Below the chest screen of a guide robot, a depth camera watches the floor ahead. This part houses it. Positions are from the robot's vertical axis and the floor.

- It is fixed to the front of a round plastic torso of 147 mm radius. The camera sits ahead of the torso, and its lead passes back through a torso window 92 × 28 mm, centred 663 mm up.
- Camera fixing: two ears 38 mm to each side, 663 mm up, front face 152 mm ahead, for 2.2 mm self-tapping screws.
- Three lenses look 27 degrees down, through points 163.5 mm ahead and 659.5 up, at -24, 2 and 24 mm across (plus is the robot's left). They need clear openings of 10, 5 and 10 mm.
- The screen's back slopes above it, from 169 mm ahead, 668 up, to 145 ahead, 686 up. They must not touch.
- The camera gives off 2 W.
- Visible, wiped daily.
- 300 a year.

The camera needs two screw bosses at an exact depth behind a curved, visible skin. That suits injection moulding, and the piece is small enough for a modest tool. It is ABS with a wall of about 2.5 mm, 3.2 mm in the upright sides, and is bonded to the torso.

The bosses end 152 mm ahead, at the ears' face, with 1.7 mm holes for the screws. The holes are 8 mm deep, to the level of the wall's inside, and leave 2.9 mm of plastic ahead of them. Holes 6 mm deep would leave 4.9 mm of solid plastic at each boss's root, nearly twice the wall, which would sink in the visible face. The top slopes like the screen's back and stays about 3 mm below it. Where that slope would run out against the torso in a feather edge, 0.8 mm is taken off, which leaves a land that fills and survives handling.

The lens openings point 27 degrees down, at an angle to the mould's opening direction. Moulding them would need slides, so they are drilled in a jig. The eleven 2 mm vents below run straight with the draw and come from the tool; they let cool air in below the camera, and its warmth rises out through the torso window. Long inside corners are rounded by half the wall.

The model, in build123d:

```python
"""Chin."""

import math
from build123d import *

TORSO_R = 147
SKIN = 2.5
MOULD_DRAFT = 1.5
ROOT_R = SKIN / 2  # radius where two walls meet in an inside corner
CHIN = [(618, 63, -134, -149), (639, 80, -131, -153), (670, 110, -151, -169), (730, 112, -151, -169)]  # height, half width, y at the edge, y in the middle
CHIN_TOP = Plane((0, -167, 665), (1, 0, 0), (0, -0.6, 0.8))  # runs up behind the screen
CHIN_LAND = 0.8  # so much is taken off the top's edge at the torso, which leaves a land
DEPTH_EYE = Plane((0, -163.5, 659.5), (1, 0, 0), (0, -0.89, -0.46))  # the depth camera looks down at the floor ahead
DEPTH_LENSES, DEPTH_EARS, DEPTH_SEAT = [(-24, 10), (2, 5), (24, 10)], [(-38, 663), (38, 663)], -152
CHIN_VENTS, CHIN_VENT_Z = [4.5 * k for k in range(-5, 6)], 650


def sin(a):
    return math.sin(math.radians(a))


def cos(a):
    return math.cos(math.radians(a))


def rod(d, start, end, d_end=None):
    """A pin or, with d_end, a drafted boss, from one point to another."""
    way = Vector(end) - Vector(start)
    plane = Plane(start, z_dir=way)
    return Solid.make_cone(d / 2, d_end / 2, way.length, plane) if d_end else Solid.make_cylinder(d / 2, way.length, plane)


def chin_body(wall=0):
    with BuildPart() as body:
        for z, half, edge, middle in CHIN:
            side, front, back = half - 1.3 * wall, edge + 1.1 * wall, half - 1.3 * wall + 3
            with BuildSketch(Plane.XY.offset(z + wall * (z == CHIN[0][0]))):
                with BuildLine():
                    ThreePointArc((-side, front), (0, middle + 1.1 * wall), (side, front))
                    Polyline((side, front), (back, -80), (-back, -80), (-side, front))
                make_face()
        loft(ruled=True)
        split(bisect_by=CHIN_TOP.offset(-wall), keep=Keep.BOTTOM)
        if wall == SKIN:
            corners = body.edges() - body.faces().sort_by(Axis.Y)[-1].edges()
            fillet(corners.filter_by_position(Axis.Z, CHIN[1][0] + 1, CHIN[-1][0]), ROOT_R)
    return body.part


def chin_land():
    """What comes off the chin's top, where it would meet the torso in a feather edge."""
    with BuildPart(mode=Mode.PRIVATE) as land:
        torso = rod(2 * TORSO_R, (0, 0, 600), (0, 0, 1000)).split(CHIN_TOP.offset(-CHIN_LAND))
        extrude(torso.faces().filter_by(CHIN_TOP)[0], amount=5, dir=(0, cos(MOULD_DRAFT), sin(MOULD_DRAFT)), both=True)
    return land.part


def chin_moulding():
    with BuildPart(mode=Mode.PRIVATE) as chin:
        add(chin_body())
        add(chin_body(SKIN), mode=Mode.SUBTRACT)
        add(chin_land(), mode=Mode.SUBTRACT)
        add([rod(5, (x, DEPTH_SEAT, z), (x, DEPTH_SEAT - 15, z), 5.8) & chin_body(SKIN / 2) for x, z in DEPTH_EARS])
        add([rod(1.7, (x, DEPTH_SEAT, z), (x, DEPTH_SEAT - 8, z)) for x, z in DEPTH_EARS], mode=Mode.SUBTRACT)  # as deep as the wall's inside, against sink marks
        add(rod(2 * TORSO_R, (0, 0, 600), (0, 0, 760)), mode=Mode.SUBTRACT)
        add([rod(2, (x, -TORSO_R, CHIN_VENT_Z), (x, -165, CHIN_VENT_Z)) for x in CHIN_VENTS], mode=Mode.SUBTRACT)
    return chin.part


with BuildPart() as chin:
    add(chin_moulding())
    add([DEPTH_EYE.location * rod(d, (x, 0, 2), (x, 0, -5)) for x, d in DEPTH_LENSES], mode=Mode.SUBTRACT)

result = chin.part
```
